In a track tensioner an M16 × 2 screw pushes a square steel tube forward with up to 6,250 N. The tube, a welded section to EN 10219, is 50 mm outside and 42 mm inside, with 4 mm inner corner radii, and it slides within a beam that leaves 1 mm a side. We need the threaded end piece that passes the screw's thrust into the tube's rear end; the screw runs on through it into the tube. It may stand up to 15 mm behind the tube. Adjustment is rare, and mud and water reach the thread. Yearly need: 240.

The thrust should press on the tube and not hang on a weld. So this is a flanged plug, turned from S235, which can be welded to the tube. The 48 mm flange, 8 mm thick, lies against the tube's end and pushes it. It stays at least 1 mm inside the tube's outline, which leaves a ledge for the weld and can't rub in the beam.

Ahead of it a 41 mm spigot enters the 42 mm opening for 22 mm and centres the thread. That leaves only 0.5 mm a side, and the tube's weld seam can stand higher than that inside. So the seam must be ground flush over the tube's last 25 mm, until the spigot goes in freely. The M16 thread runs through all 30 mm, nearly twice its diameter, because soft steel that rusts and is turned under load needs spare thread. A round flange leaves the four corners of the square opening free, so water can leave the tube.

CAD program (CadQuery, mm):

```python
"""Slider nut. z = 0 is the flange's rear face and Z points forward; the tube's rear end lies at z = 8."""

import cadquery as cq

SCREW_D = 16
NUT_FLANGE_D, NUT_FLANGE_T, NUT_D, NUT_L = 48, 8, 41, 30
EDGE = 0.5

result = (
    cq.Workplane("XY")
    .circle(NUT_FLANGE_D / 2)
    .extrude(NUT_FLANGE_T)
    .faces("|Z")
    .edges()
    .chamfer(EDGE)
    .faces(">Z")
    .workplane()
    .circle(NUT_D / 2)
    .extrude(NUT_L - NUT_FLANGE_T)
    .faces(">Z")
    .edges()
    .chamfer(EDGE)
    .faces(">Z")
    .workplane()
    .hole(SCREW_D)
)
```
